Cool air enters a fanless switchgear cabinet through a small door low on its front, and we need that door's panel, 600 a year. From the frame's left side and the floor, its opening is bounded by a plinth that ends at z = 106, a door above that starts at z = 314 and another on the right that starts at x = 628. The front should stand 25 mm before the frame. A 5 mm hinge pin, dropped in from above, stands at x = 12, 15 mm before the frame; two fixed ears, 2 mm thick, reach it from the post at z = 151 and 249. A quarter-turn lock, 22 mm with flats of 20, goes at x = 578, z = 209. Give the air at least 130 cm² of openings; a fine mesh of 446 x 126, glued on behind, must lap them by 8 mm all round.

Air area and stiffness compete here, so the openings are many narrow slots with metal between them. There are 54 columns in three rows, each slot 3.5 x 26 mm: 162 x 91 mm² = 147 cm². Between columns 4.5 mm of steel remains, between rows 16 mm. The field measures 427.5 x 110 mm, which leaves the mesh its lap.

The panel is 2 mm DC01, 614 x 194, with all four edges folded back to a depth of 20 mm. That leaves gaps of 6 below, 8 above and 10 beside it. Two notches, 5 mm high, in the left flange pass the hinge ears, and a 5.5 mm hole in the top flange lets the pin in. The lock's hole has flats, so the lock can't turn in it.

So many equal slots suit a punch. The sheet is punched face up, which leaves the burrs on the back, and folded; the pin's hole is drilled afterwards, and the door is powder coated.

CAD program (build123d, mm):

```python
"""Vent door."""

from math import radians, sin, tan
from build123d import *

T = 2
PAN_GAP = 0.4
FACE = -25
DOOR_DEPTH = 20
DOOR_EDGE = 4
VENT_DOOR = (DOOR_EDGE, 618, 112, 306)
VENT_SLOT, VENT_PITCH, VENT_ROWS = (3.5, 26), 8, 42
DOOR_VENT = 430
PIVOT = (12, -15)
HINGE_SPAN = 100
HINGE_NOTCH = 5
PIN_ENTRY = 5.5
VENT_HINGE = 200
LOCK_D = 22
LOCK_FLATS = 20
VENT_LOCK = (578, 209)
CUT = Mode.SUBTRACT
BOTH = (-1, 1)


def outline(*corners):
    """A face through corners (u, v) or (u, v, radius)."""
    points, ends, edges = [Vector(c[:2]) for c in corners], [], []
    for k, corner in enumerate(corners):
        here, r = points[k], corner[2] if len(corner) > 2 else 0
        back, on = (points[k - 1] - here).normalized(), (points[(k + 1) % len(points)] - here).normalized()
        half = radians(back.get_angle(on)) / 2
        ends.append((here + back * r / tan(half), here + on * r / tan(half)))
        if r:
            edges.append(Edge.make_three_point_arc(ends[k][0], here + (back + on).normalized() * (r / sin(half) - r), ends[k][1]))
    edges += [Edge.make_line(a[1], b[0]) for a, b in zip(ends, ends[1:] + ends[:1]) if (a[1] - b[0]).length > 1e-5]
    face = Face(Wire.combine(edges, tol=1e-4)[0])
    return face if face.normal_at().Z > 0 else -face


def folded(path, t, side=1, r=None):
    """The section of a strip of thickness t bent along a path; the metal lies to its left (1), its right (-1) or astride it (0)."""
    points, r = [Vector(p) for p in path], r or t
    ways = [(b - a).normalized() for a, b in zip(points, points[1:])]
    left, right = [], []
    for point, before, after in zip(points, ways[:1] + ways, ways + ways[-1:]):
        mitre, turn = Vector(0, 0, 1).cross(before + after) / (1 + before.dot(after)), round(before.cross(after).Z, 6)
        for edge, sign in ((left, 1), (right, -1)):
            at = point + mitre * t * (side + sign) / 2
            edge.append((at.X, at.Y, 0 if not turn else r if turn * sign > 0 else r + t))
    return outline(*right, *left[::-1])


def rect(u0, u1, v0, v1, r=0):
    return outline((u0, v0, r), (u1, v0, r), (u1, v1, r), (u0, v1, r))


def rects(w, h, points=((0, 0),), r=0):
    face = rect(-w / 2, w / 2, -h / 2, h / 2, r)
    return [Pos(u, v) * face for u, v in points]


def discs(d, points=((0, 0),)):
    return [Pos(u, v) * Face(Wire.make_circle(d / 2)) for u, v in points]


def on_x(x, *faces):
    """Faces drawn in (y, z), on the plane at x, facing +x."""
    return Sketch([Plane.YZ.offset(x) * f for f in faces])


def on_y(y, *faces):
    """Faces drawn in (x, z), on the plane at y, facing +y."""
    return Sketch([Plane((0, y, 0), (1, 0, 0), (0, 1, 0)) * upward(f.mirror(Plane.XZ)) for f in faces])


def on_z(z, *faces):
    """Faces drawn in (x, y), on the plane at z, facing +z."""
    return Sketch([Plane.XY.offset(z) * f for f in faces])


def upward(face):
    return face if face.normal_at().Z > 0 else -face


def row(first, last, pitch):
    return [first + k * pitch for k in range(int((last - first) / pitch + 1e-6) + 1)]


def spread(middle, length, pitch):
    """As many places as fit in a length, evenly about its middle."""
    half = length // pitch * pitch / 2
    return row(middle - half, middle + half, pitch)


def pair(u, v, half):
    return [(u - half, v), (u + half, v)]


def pan(u0, u1, v0, v1, depth, t, plane):
    """A sheet on a plane with its four edges folded back from it, and relieved corners."""
    w, h, bend = (u1 - u0) / 2, (v1 - v0) / 2, 2 * t
    with BuildPart() as sheet:
        extrude(on_y(bend - h, folded([(w, -depth), (w, 0), (-w, 0), (-w, -depth)], t)), 2 * (h - bend))
        extrude(on_x(bend - w, folded([(h, -depth), (h, 0), (-h, 0), (-h, -depth)], t)), 2 * (w - bend))
        extrude(on_z(-depth, *rects(t, 2 * h, pair(0, 0, w - t / 2)), *rects(2 * (w - t - PAN_GAP), t, [(0, s * (h - t / 2)) for s in BOTH])), depth - bend)
    return plane * Pos(u0 + w, v0 + h) * sheet.part


def front_pan(sizes, depth=DOOR_DEPTH):
    return pan(*sizes, depth, T, Plane.XZ.offset(-FACE))


def lock_holes(points):
    """The usual quarter-turn cut-out: 22.5 across with flats at 20.2."""
    hole = (discs(LOCK_D + 0.5)[0] & rects(LOCK_FLATS + 0.2, 30)[0]).faces()[0]
    return [Pos(u, v) * hole for u, v in points]


def ear_levels(middles, span):
    return [z + s * (span - T) / 2 for z in middles for s in BOTH]


def hinge_notches(middles, span=HINGE_SPAN):
    """Notches in a door's edge, which pass the ears of a concealed hinge."""
    return [rect(FACE + 2 * T + 0.2, 0, z - HINGE_NOTCH / 2, z + HINGE_NOTCH / 2) for z in ear_levels(middles, span)]


def pin_entry(top):
    """The hole in a flange through which a hinge pin is dropped, and which it then fills"""
    return on_z(top, *discs(PIN_ENTRY, [PIVOT]))


x0, x1, z0, z1 = VENT_DOOR
with BuildPart() as door:
    add(front_pan(VENT_DOOR))
    extrude(on_y(FACE, *rects(*VENT_SLOT, [(x, z) for x in spread((x0 + x1) / 2, DOOR_VENT, VENT_PITCH) for z in spread((z0 + z1) / 2, 2 * VENT_ROWS, VENT_ROWS)])), T, mode=CUT)
    extrude(on_y(FACE, *lock_holes([VENT_LOCK])), T, mode=CUT)
    extrude(on_x(x0, *hinge_notches([VENT_HINGE])), T, mode=CUT)
    extrude(pin_entry(z1), -T, mode=CUT)

result = door.part
```
